- Job: guard a shoulder's belt drive and hold the bearing for the far side of the joint.
- Datum: joint axis, x toward the motor. The arm frame's face is at z = −10; the case lies on its negative side.
- Frame: three M3 threads on Ø64 at 90°, 180° and 270° from x, and two Ø2.5 dowel holes on the same circle at ±120°.
- Pulleys: Ø50 on the axis and Ø19.4 at x = 61.1 (±0.75 for tension), both ending at z = −19.1. The shaft on the axis and its nut, 9.2 mm across, run on to z = −22, and the motor's shaft to z = −20.5.
- A key must reach the motor's three screws, on Ø26 round x = 61.1 at 60°, 180° and 300° from x, with the case on.
- Bearing: 10 × 19 × 5, from z = −27.5 to −22.5, carrying 0.9 kN at peak.
- A fork cheek swings past at z = −28.5, and the fork's base passes 40.5 mm from the axis, on the side away from the motor.
- Four needed yearly, for indoor use.

A guard alone could be plastic, but this one carries 0.9 kN on a bearing that must line up with the gear. It is milled from 6061-T6 and located by two dowels, which are pressed into holes 0.02 mm under size.

The belt room is 11.5 mm deep with 2.5 mm walls and roof. It clears the large pulley by 1 mm. The shaft and nut reach up to 0.5 mm into the roof, so a Ø16 hole makes room for them. The metal left round that hole is the 1 mm shoulder behind the bearing.

A Ø30 boss gives the bearing 5.5 mm of wall and ends at z = −27.5, 1 mm short of the cheek. Three Ø4.5 holes over the motor's screws admit the key. The 5 mm flange spreads to 36.5 mm radius round the axis, so the case screws' heads stand outside the belt room.

The model, in build123d:

```python
"""Shoulder belt case."""

import math
from types import SimpleNamespace as Sizes
from build123d import *

def both(v):
    return -v, v


UPPER_ARM, FOREARM = 275, 295
SIZE_20 = Sizes(od=70, wide=6, pcd=62, holes=12, cup=51, long=14, bore=16, boss=32, boss_t=2, boss_pcd=24, boss_holes=9, boss_from=0,
                wave_bore=20, wave_pcd=26, wave_flange=34, housing=78, bearing=(50, 66, 8), ring_t=3, ring_pcd=72, disc_pcd=41, screw=14, grams=(62, 22, 46))
SIZE_17 = Sizes(od=60, wide=5, pcd=54, holes=8, cup=43, long=12.5, bore=11, boss=27.2, boss_t=1.7, boss_pcd=19.5, boss_holes=8, boss_from=22.5,
                wave_bore=15, wave_pcd=21, wave_flange=29, housing=66, bearing=(40, 51, 5), ring_t=4, ring_pcd=58, disc_pcd=34, screw=12, grams=(45, 17, 38))
DRIVE_BACK = -10
TWIST_HUB_FACE = 29
DOWEL_GRIP = 0.02  # the piece that keeps a dowel is reamed so much under size
INPUT_BEARING = (6, 13, 5)
PIVOT_BEARING = (10, 19, 5)
ROLL_BEARING = (5, 11, 5)
PITCH_BEARING = (35, 55, 10)
INPUT_SEAT, PIVOT_SEAT, PITCH_SEAT, ROLL_SEAT = (size[1] - 0.01 for size in (INPUT_BEARING, PIVOT_BEARING, PITCH_BEARING, ROLL_BEARING))  # a light press, against a shoulder or flange
CASE_R, CASE_WALL, CASE_ROOM, CASE_H, CASE_EAR_T, CASE_EAR_R = 20, 2.5, 11.5, 17.5, 5, 4.5
ELBOW_REACH = 42
MOTOR_150 = Sizes(name="150 W", d=40, long=71, shaft=6, reach=13, flats=(0, 90), pilot=14, pcd=26, screw=3, thread=6.5, angles=(60, 180, 300), encoder=(32, 12), grams=460)
MOTOR_90 = Sizes(name="90 W", d=35, long=71, shaft=4, reach=13, flats=(0, 90), pilot=14, pcd=26, screw=3, thread=6.5, angles=(60, 180, 300), encoder=(32, 12), grams=330)
MOTOR_17 = Sizes(name="17 W", d=25, long=42, shaft=3, reach=16, flats=(0,), pilot=9, pcd=17, screw=2, thread=4, angles=(90, 270), encoder=(23, 8), grams=90)
KEY_HOLE_D = 4.5
BELT_SHOULDER = Sizes(name="3GT", pitch=3, under=0.38, teeth=(18, 50), wide=7, hub=0, rim=0.8, screw=3, case_r=28.5, case_pcd=64)
BELT_ELBOW = Sizes(name="3GT", pitch=3, under=0.38, teeth=(18, 40), wide=7, hub=0, rim=0.8, screw=3, case_r=24, case_pcd=55)
BELT_TWIST = Sizes(name="2GT wide", pitch=2, under=0.25, teeth=(18, 44), wide=10, hub=0, rim=0.8, screw=3)
BELT_WRIST = Sizes(name="2GT narrow", pitch=2, under=0.25, teeth=(16, 24), wide=5, hub=4, rim=0.6, screw=2)
BELT_TEETH = {"Pitch": (BELT_SHOULDER, 81), "Roll": (BELT_SHOULDER, 76), "Twist": (BELT_TWIST, 54), "Elbow": (BELT_ELBOW, 65),
              "Forearm": (BELT_WRIST, 39), "Wrist pitch": (BELT_WRIST, 108), "Wrist roll": (BELT_WRIST, 49)}
PULLEY_GAP = 0.5
CHANNEL_WALL = 3.5
UPPER = Sizes(gear=SIZE_20, motor=MOTOR_150, belt="Roll", angle=-13, next_motor=MOTOR_90, next_belt="Twist", channel=84, web=5, trough=26, foot_t=8, mount=39, screw=4,
              pillars=[(-16, -18), (-16, 18), (4, -19)], dowel=(4, 19), covers=(114, 151), inlet=((93, -20), 2, 7))
LOWER = Sizes(gear=SIZE_17, motor=MOTOR_90, belt="Elbow", angle=-45, next_motor=MOTOR_17, next_belt="Forearm", channel=70, web=2, trough=27, foot_t=5, mount=24, screw=3,
              pillars=[(-16, -20), (-16, 20), (11, -19)], dowel=(11, 19), covers=(80, 104), inlet=((102, -12), 10, 12))
DOWEL_D = 2.5
DOWEL_SEAT = DOWEL_D - DOWEL_GRIP
UNIT_FACE = 35
WRIST_PLATE_T = 5
WRIST_BASE = 108
FOREARM_HUB_T = 4.5
CLEAR = {2: 2.4, 2.5: 2.9, 3: 3.4, 4: 4.5, 5: 5.5, 6: 6.6, 8: 9}
LEAD_IN = 0.3
CENTRE = [(0, 0)]


def polar(r, angle, centre=(0, 0)):
    return centre[0] + r * math.cos(math.radians(angle)), centre[1] + r * math.sin(math.radians(angle))


def circle_of(pcd, count, start=0.0, centre=(0, 0)):
    return [polar(pcd / 2, start + 360 * k / count, centre) for k in range(count)]


def band(*posts):
    """The face inside a band drawn anticlockwise round posts (x, y, r): r = 0 is a sharp corner, r < 0 a hollow one."""
    ways = [math.atan2(b[1] - a[1], b[0] - a[0]) + math.asin((a[2] - b[2]) / math.dist(a[:2], b[:2])) for a, b in zip(posts, posts[1:] + posts[:1])]
    touch = lambda p, way: Vector(p[0] + p[2] * math.sin(way), p[1] - p[2] * math.cos(way))
    edges = []
    for k, p in enumerate(posts):
        come, go = ways[k - 1], ways[k]
        turn = (go - come) % math.tau if p[2] > 0 else -((come - go) % math.tau)
        if p[2] and 1e-6 < abs(turn) < math.tau - 1e-6:
            edges.append(Edge.make_three_point_arc(touch(p, come), touch(p, come + turn / 2), touch(p, go)))
        edges.append(Edge.make_line(touch(p, go), touch(posts[(k + 1) % len(posts)], go)))
    return Face(Wire(edges))


def disc(d, centre=(0, 0)):
    return Face(Wire.make_circle(d / 2, Plane((*centre, 0))))


def pad(faces, z0, z1, on=Plane.XY, mode=Mode.ADD):
    faces = faces if isinstance(faces, list) else [faces]
    extrude([on.offset(z0) * face for face in faces], abs(z1 - z0), dir=on.z_dir * (z1 - z0), mode=mode)


def pocket(faces, z0, z1, on=Plane.XY):
    pad(faces, z0, z1, on, Mode.SUBTRACT)


def bosses(points, d, z0, z1, on=Plane.XY):
    pad([disc(d, p) for p in points], z0, z1, on)


def holes(points, d, z0, z1, on=Plane.XY):
    pocket([disc(d, p) for p in points], z0, z1, on)


def turned(profile, points=CENTRE, on=Plane.XY, mode=Mode.ADD):
    """Revolves corners (d, z), or (d, z, chamfer), about an axis at each point."""
    corners = []
    for k, (d, z, *chamfer_size) in enumerate(profile):
        here = Vector(d / 2, 0, z)
        towards = [(Vector(n[0] / 2, 0, n[1]) - here).normalized() for n in (profile[k - 1], profile[(k + 1) % len(profile)])]
        corners += [here + way * chamfer_size[0] for way in towards] if chamfer_size else [here]
    for p in points:
        place = on * Pos(*p)
        revolve(place * Face(Wire.make_polygon(corners)), Axis(place.position, on.z_dir), mode=mode)


def seat(points, d, z0, z1, on=Plane.XY):
    """A bored or reamed seat that opens at z0, with its lead-in."""
    inward = math.copysign(LEAD_IN, z1 - z0)
    turned([(0, z0), (d + 2 * LEAD_IN, z0), (d, z0 + inward), (d, z1), (0, z1)], points, on, Mode.SUBTRACT)


def centres(name):
    """The distance between the pulleys that a stock belt gives."""
    belt, teeth = BELT_TEETH[name]
    straight = (teeth - sum(belt.teeth) / 2) * belt.pitch
    step = (belt.teeth[1] - belt.teeth[0]) * belt.pitch / math.tau
    return (straight + math.sqrt(straight ** 2 - 8 * step ** 2)) / 4


CASE_END = DRIVE_BACK - CASE_H
for limb in (UPPER, LOWER):
    belt = BELT_TEETH[limb.next_belt][0]
    limb.gap = 2 * (PULLEY_GAP + belt.hub + belt.rim) + belt.wide
    limb.motor_at = polar(centres(limb.belt), limb.angle)
    limb.offset = centres(limb.next_belt)
    limb.half = limb.next_motor.d / 2 + 1 + CHANNEL_WALL
UPPER.end = UPPER_ARM - ELBOW_REACH - TWIST_HUB_FACE + DRIVE_BACK - UPPER.gap
LOWER.end = FOREARM - WRIST_BASE - FOREARM_HUB_T - UNIT_FACE - WRIST_PLATE_T - LOWER.gap


def case_screws(belt, angle=0):
    return circle_of(BELT_TEETH[belt][0].case_pcd, 4, 90 + angle)[:3]


def case_dowels(limb, angle=0):
    """They bring the pivot bearing in the belt case on to the gear's axis."""
    return [polar(BELT_TEETH[limb.belt][0].case_pcd / 2, angle + a) for a in both(90 + 360 / limb.gear.holes)]


def motor_screws(motor, centre=(0, 0), angle=0):
    """They lie clear of the belt's spans, where a key reaches them while it is on."""
    return [polar(motor.pcd / 2, angle + a, centre) for a in motor.angles]


belt = UPPER.belt
motor = UPPER.motor
limb = UPPER

far, r, flange = centres(belt), BELT_TEETH[belt][0].case_r, BELT_TEETH[belt][0].case_pcd / 2 + CASE_EAR_R
with BuildPart() as part:
    pad(band((0, 0, flange), (far, 0, CASE_R)), DRIVE_BACK, DRIVE_BACK - CASE_EAR_T)
    pad(band((0, 0, r), (far, 0, CASE_R)), DRIVE_BACK, DRIVE_BACK - CASE_ROOM - CASE_WALL)
    bosses(CENTRE, 30, DRIVE_BACK, CASE_END)
    holes(CENTRE, PIVOT_BEARING[1] - 3, DRIVE_BACK, CASE_END + CASE_WALL)
    if limb:
        seat(CENTRE, PIVOT_SEAT, CASE_END, CASE_END + PIVOT_BEARING[2])
        holes(case_dowels(limb), DOWEL_SEAT, DRIVE_BACK, CASE_END)
    pocket(band((0, 0, r - CASE_WALL), (far, 0, CASE_R - CASE_WALL)), DRIVE_BACK, DRIVE_BACK - CASE_ROOM)
    holes(case_screws(belt), CLEAR[3], DRIVE_BACK, CASE_END)
    holes(motor_screws(motor, (far, 0)), KEY_HOLE_D, DRIVE_BACK, CASE_END)  # for the key that sets the tension

result = part.part
```
